This is the main body of a fall-arrest snap hook, 50,000 a year, used outdoors. It carries a swivel, a gate and a lock lever. Datum: x along the swivel's axis toward the bowl, x = 0 at the face next to the eye's 20.5 mm barrel.

- Pull along x: 6 kN in use, 23 kN to break, on a 12 mm pin in the bowl.
- Swivel: a 12.2 mm bore turns on it. An M10 x 1 nut butts at x = -5.5 and ends at -16.7. A soft cap with a 5 mm bore is then swaged on, 2.4 mm deep.
- Rivets of 5.88 mm at (24, 15.6) for the gate and (56.3, -22.8) for the lever. Spring coils of up to 6.2 mm radius run round both, 3.8 mm apart. Between its coils each spring has a bridge that bears on the body's edge, at about (40, 10) for the gate and (40, -21) for the lever.
- Gate: shut, its back reaches y = 26.2. It opens 28.5° clockwise and must leave 18 mm clear. Its tip has an 8 mm notch for side loads of 800 N.
- Lever: at rest its tail points 171.4° from x, and its back lies 13.5 mm off the pivot. Squeezed, it turns 21° clockwise. The body stops it at both ends.
- Gate and lever walls slide past, 6.9 mm apart.

The hook's back, beside the bowl, lies about 23 mm off the pull, so 23 kN bends it with 530 N m. I forge the body in 42CrMo4 and harden it. A 12 mm rim runs round the bowl and fades into a 6.5 mm plate, which saves weight and leaves the sliding walls 0.2 mm a side. One flat parting, 7° of draft and 1.5 mm edges suit the die.

Round both pivots the plate is sunk to 3.5 mm, to make room for the coils. That leaves them 0.15 mm a side. A forging's thickness scatters by 0.5 mm or more, which would jam gate and lever, so after trimming the plate is coined to 6.5 mm and the sunk faces to 3.5 mm. The nose has a lip that stops the gate at y = 26.2, and a tongue below it for the notch. The tongue thins toward its edge, to lead the notch on.

The stem is turned on the forging: a 12 mm journal with a 0.8 mm root radius, a shoulder at x = -5.5, then M10 x 1. The thread relief is 8.5 mm across, 57 mm², or 405 MPa at 23 kN. The 5 mm tip has a half-round groove for the cap to close into. The pivot holes are drilled and reamed to 6 mm.

The part in CadQuery (millimetres):

```python
"""Hook body."""

import math
import cadquery as cq

GATE_PIVOT, LEVER_PIVOT = (24, 15.6), (56.3, -22.8)
LEVER_LIE = 171.4  # from the lever's pivot toward its tail
GATE_SWING, LEVER_SWING = 28.5, 21
DRAFT, EDGE_R = 7, 1.5  # of the forging
PLATE, RIM, GUARD, SPRING_SEAT = 6.5, 12, 11, 3.5  # the body's thicknesses
SHEET = 1.5
GATE_BACK, LEVER_BACK = 10.6, 13.5
PIVOT_HOLE = 6
COIL_R = 5.4
SPRING_LEG = 16
GATE_SPRING = {"wire": 1.5, "back": GATE_BACK, "lean": 0, "preload": 26}  # 340 N mm shut, 710 N mm and 1200 MPa open
LEVER_SPRING = {"wire": 1, "back": LEVER_BACK, "lean": 20, "preload": 54}  # 140 N mm at rest, 190 N mm and 1050 MPa squeezed
BARREL_D = 20.5
BARREL_END = -16.7
BARREL_CONE = BARREL_D / 2 * math.tan(math.radians(DRAFT))
STEM_D, STEM_SHOULDER, STEM_ROOT_R = 12, -5.5, 0.8
THREAD = 10
RELIEF_D = 8.5
RELIEF = 1.5
NUT_END = BARREL_END
TIP_D, TIP_END, TIP_GROOVE_D, THREAD_LEAD = 5, -19.1, 3.8, 0.6
STEM_GROOVES = [(STEM_SHOULDER - RELIEF / 2, RELIEF_D), (NUT_END - RELIEF / 2, TIP_GROOVE_D)]  # the thread's relief and the cap's hold


def about(pivot, angle, corners):
    """Corners that are given about a pivot, turned by an angle."""
    c, s = math.cos(math.radians(angle)), math.sin(math.radians(angle))
    return [(pivot[0] + x * c - y * s, pivot[1] + x * s + y * c, *r) for x, y, *r in corners]


def bridge(spring):
    """Where a spring's bridge lies, about its pivot."""
    return about((0, 0), spring["lean"], [(SPRING_LEG, -COIL_R)])[0]


RIM_R, BLEND_R = 4, 1.3
COLLAR = 3.7
LIP = GATE_PIVOT[1] + GATE_BACK  # the closing stop
GATE_SEAT_Y = GATE_PIVOT[1] + bridge(GATE_SPRING)[1] - GATE_SPRING["wire"] / 2
LEVER_SEAT_Y = bridge(LEVER_SPRING)[1] - LEVER_SPRING["wire"] / 2
BOWL = [(102.5, 14.5, 15), (106, -2.5, 13), (90, -20, 19)]  # seats the 12 mm test pin of EN 362
BACK = [(87.5, -34.5, 52), (112, -22.5, 39), (123, 3, 23), (106, 29.5, 35)]
LIP_END = [(69.8, 31.1, 2.4), (69.8, LIP, 2.2)]
HEEL, THROAT = (87.5, 17.7), (50.7, 4.7)
SPINE = [*about(LEVER_PIVOT, LEVER_LIE - LEVER_SWING, [(42.4, LEVER_BACK - SHEET, 1), (29, LEVER_BACK - SHEET, 10)]),
         *about(LEVER_PIVOT, LEVER_LIE, [(12, LEVER_SEAT_Y, 2.5), (9.2, 8.2, 3)]), (52.8, -33.9, 10)]  # the lever's stop and spring seat
GATE_STOP = about(GATE_PIVOT, -GATE_SWING, [(24.5, GATE_BACK - SHEET, 2), (18.5, GATE_BACK - SHEET, 2)])
LUG = [(43.2, GATE_SEAT_Y, 1.5), (36, GATE_SEAT_Y, 1.5), (35.5, 17.5, 3), (26.5, 23.4, 8)]  # the gate's, with a notch for the spring's bridge
TONGUE = [(78.3, LIP, 1), (78.8, 21.5, 3), (85.5, 20.3, 2)]  # takes the gate's side load
TAPER_FROM, TAPER_LENGTH, TAPER_ANGLE = (77, LIP - SHEET), 15, 20  # the tongue thins toward its edge, to lead the gate's notch on
OUTLINE = [(1, 12, 3), (1, -10, 5), (6, -19.5, 30), (14, -30, 2), *SPINE, *BACK, *LIP_END, *TONGUE, (*HEEL, 4), *BOWL,
           (*THROAT, 2.5), *GATE_STOP, *LUG, (10.5, 24.6, 14)]
NOSE = [*LIP_END, (85.8, LIP, 1), (85.8, 17.8, 3.5), (94.5, 20, 3), (91, 30.2, 2.5)]
BAND = [(*THROAT, 5), (58, -30, 8), (87, -33, 45), (110.5, -21.5, 33), (121.5, 3, 21), (104.5, 26.5, 17), (89, 28, 4.5), (*HEEL, 4.5), *BOWL]
RIM_FOOT = [(50, -3.3, 3), (84, -25.3, 24), (107, -18, 24), (117.5, 0, 20), (110, 19, 15), (92.5, 24.3, 2), (89.5, 29, 2), (70, 29, 3), (50, 15, 3)]
RIM_RIBS = [(91.3, -23.3, -90, 5), (109, -14, -42, 4.8), (115.2, -1.5, -3, 4.6), (112.6, 11.4, 30, 3.8), (105.2, 20, 55, 3.8)]  # x, y, direction, width
RIM_FADE, RIM_FADE_ANGLE, SPINE_LIE = (76, -11.5), 14.5, -32  # where the rim starts to sink into the plate
PANEL, PANEL_DEPTH = [(18.5, 4.8, 2), (18.2, -4, 10), (15.8, -12, 2), (29.5, -12.6, 8), (47.5, -3.2, 2), (40, 4.8, 3)], 0.6
SPRING_SEATS = [about(GATE_PIVOT, 0, [(-7, -7.2, 6.5), (30, -7.2, 3), (30, 15, 3), (-7, 15, 3)]),
                about(LEVER_PIVOT, LEVER_LIE, [(-7.2, -7.4, 6.5), (12, -7.4, 3), (26, 2.5, 3), (26, 18, 3), (4, 18, 3), (-7.2, 5, 6.5)])]  # room for the coils
HEEL_GUARD, HEEL_GUARD_WIDTH = [(13.6, 15.8), (13.6, 20.6)], 4.8
LEVER_GUARD, LEVER_GUARD_WIDTH = [(68.8, -21.6), (66.9, -29.9), (59.3, -34.5)], 3.8  # its lower end is the lever's rest
BEADS, BEAD_WIDTH, BEAD_H = [[(73.4, -26.1), (86, -25.5)], [(73.4, -31.5), (86, -30.7)]], 1.7, 0.6


def region(corners):
    """The outline through corners (x, y, radius)."""
    outline = cq.Workplane()
    for i, (x, y, *r) in enumerate(corners):
        radius = r[0] if r else 0
        corner = cq.Vector(x, y)
        back = (cq.Vector(*corners[i - 1][:2]) - corner).normalized()
        ahead = (cq.Vector(*corners[(i + 1) % len(corners)][:2]) - corner).normalized()
        half = back.getAngle(ahead) / 2
        setback = radius / math.tan(half)
        start = corner + back * setback
        outline = outline.lineTo(start.x, start.y) if i else outline.moveTo(start.x, start.y)
        if radius:
            middle = corner + (back + ahead).normalized() * (radius / math.sin(half) - radius)
            outline = outline.threePointArc(middle, corner + ahead * setback)
    return outline.close()


def slot(ends, width):
    """A straight slot between the centres of its ends."""
    (x1, y1), (x2, y2) = ends
    return (
        cq.Workplane()
        .pushPoints([((x1 + x2) / 2, (y1 + y2) / 2)])
        .slot2D(math.hypot(x2 - x1, y2 - y1) + width, width, math.degrees(math.atan2(y2 - y1, x2 - x1)))
    )


def arc_slot(path, width):
    """A slot along the arc through three points."""
    arc = cq.Edge.makeThreePointArc(*[cq.Vector(*p) for p in path])
    start, middle, end = [arc.positionAt(t) for t in (0, 0.5, 1)]
    along = [arc.tangentAt(t) * (width / 2) for t in (0, 0.5, 1)]
    across = [a.cross(cq.Vector(0, 0, 1)) for a in along]
    first = start + across[0]
    return (
        cq.Workplane()
        .moveTo(first.x, first.y)
        .threePointArc(middle + across[1], end + across[2])
        .threePointArc(end + along[2], end - across[2])
        .threePointArc(middle - across[1], start - across[0])
        .threePointArc(start - along[0], first)
        .close()
    )


def pad(outline, height, radius, angle=DRAFT):
    """A forged pad on the parting plane, with draft and a rounded top edge."""
    return outline.extrude(height, combine=False, taper=angle).faces(">Z").edges().fillet(radius)


def turned(corners):
    """A round piece about X, from corners (x, radius)."""
    return region(corners).revolve(360, (0, 0, 0), (1, 0, 0))


def rim():
    """Half of the bowl's rim with its ribs: a relief, trimmed to the rounded band, that sinks away along the spine."""
    foot = region(RIM_FOOT).extrude(-1)
    for x, y, direction, width in RIM_RIBS:
        c, s = math.cos(math.radians(direction)), math.sin(math.radians(direction))
        rib = cq.Workplane().pushPoints([(x + 4 * c, y + 4 * s)]).slot2D(16, width, direction)
        foot = foot.union(rib.extrude(-1))
    foot = foot.faces(">Z").wires().toPending().offset2D(2).offset2D(-2)

    body = cq.Workplane().box(300, 150, PLATE / 2, centered=(True, True, False))
    body = body.union(pad(foot, (RIM - PLATE) / 2, BLEND_R, 2 * DRAFT).translate((0, 0, PLATE / 2)))
    around = body.faces("+Z").faces("<Z").val().innerWires()[0].Edges()
    body = body.newObject(around).fillet(BLEND_R)
    body = body.intersect(pad(region(BAND), RIM / 2 + 0.05, RIM_R))

    fade = cq.Location((*RIM_FADE, RIM / 2), (0, 0, 1), SPINE_LIE) * cq.Location((0, 0, 0), (0, 1, 0), -RIM_FADE_ANGLE)
    return body.cut(cq.Workplane(cq.Plane(fade)).rect(300, 300).extrude(100))


def pocket(corners, depth, radius, angle):
    """What a die sinks into the plate's face."""
    return pad(region(corners), depth, radius, angle).mirror("XY").translate((0, 0, PLATE / 2))


def hook_forging():
    """The forged body up to the collar's face, without stem and holes."""
    body = pad(region(OUTLINE), PLATE / 2, EDGE_R)
    body = body.cut(pocket(PANEL, PANEL_DEPTH, 1, 45))
    body = body.newObject(body.faces(">Z").val().innerWires()[0].Edges()).fillet(0.8)

    # the heel's guard, blended into the plate
    body = body.union(pad(slot(HEEL_GUARD, HEEL_GUARD_WIDTH), GUARD / 2, 1.8))
    (x, low), (_, high) = HEEL_GUARD
    r = HEEL_GUARD_WIDTH / 2
    foot = cq.selectors.BoxSelector((x - r, low - r, 1.5), (x + r, high + r, PLATE / 2 + 0.1), boundingbox=True)
    body = body.edges(foot).fillet(EDGE_R)

    body = body.cut(
        cq.Workplane()
        .box(TAPER_LENGTH, TAPER_LENGTH, PLATE, centered=False)
        .translate((0, -TAPER_LENGTH, 0))
        .rotate((0, 0, 0), (1, 0, 0), TAPER_ANGLE)
        .translate((*TAPER_FROM, PLATE / 2))
    )
    for ends in BEADS:
        body = body.union(pad(slot(ends, BEAD_WIDTH), 2 * BEAD_H, BEAD_H).translate((0, 0, PLATE / 2 - BEAD_H)))
    body = body.union(rim())
    body = body.union(pad(region(NOSE), RIM / 2, EDGE_R))
    body = body.union(pad(arc_slot(LEVER_GUARD, LEVER_GUARD_WIDTH), GUARD / 2, BLEND_R))
    for seat in SPRING_SEATS:
        body = body.cut(pocket(seat, (PLATE - SPRING_SEAT) / 2, 0.8, 2 * DRAFT))
    body = body.union(body.mirror("XY"))
    return body.union(turned([(0, 0), (0, BARREL_D / 2), (COLLAR, BARREL_D / 2, EDGE_R), (COLLAR + BARREL_CONE, 0)]))


def stem():
    body = turned([(1, 0), (1, STEM_D / 2 + 1), (0, STEM_D / 2 + 1), (0, STEM_D / 2, STEM_ROOT_R), (STEM_SHOULDER, STEM_D / 2),
                   (STEM_SHOULDER, THREAD / 2), (NUT_END + THREAD_LEAD, THREAD / 2), (NUT_END, THREAD / 2 - THREAD_LEAD),
                   (NUT_END, TIP_D / 2), (TIP_END, TIP_D / 2), (TIP_END, 0)])
    for x, diameter in STEM_GROOVES:
        groove = cq.Solid.makeTorus(diameter / 2 + RELIEF / 2, RELIEF / 2)
        body = body.cut(cq.Workplane(obj=groove.moved(cq.Workplane("YZ", origin=(x, 0, 0)).plane.location)))
    return body


pivot_holes = cq.Workplane().pushPoints([GATE_PIVOT, LEVER_PIVOT]).circle(PIVOT_HOLE / 2).extrude(GUARD, both=True)

result = hook_forging().union(stem()).cut(pivot_holes)
```
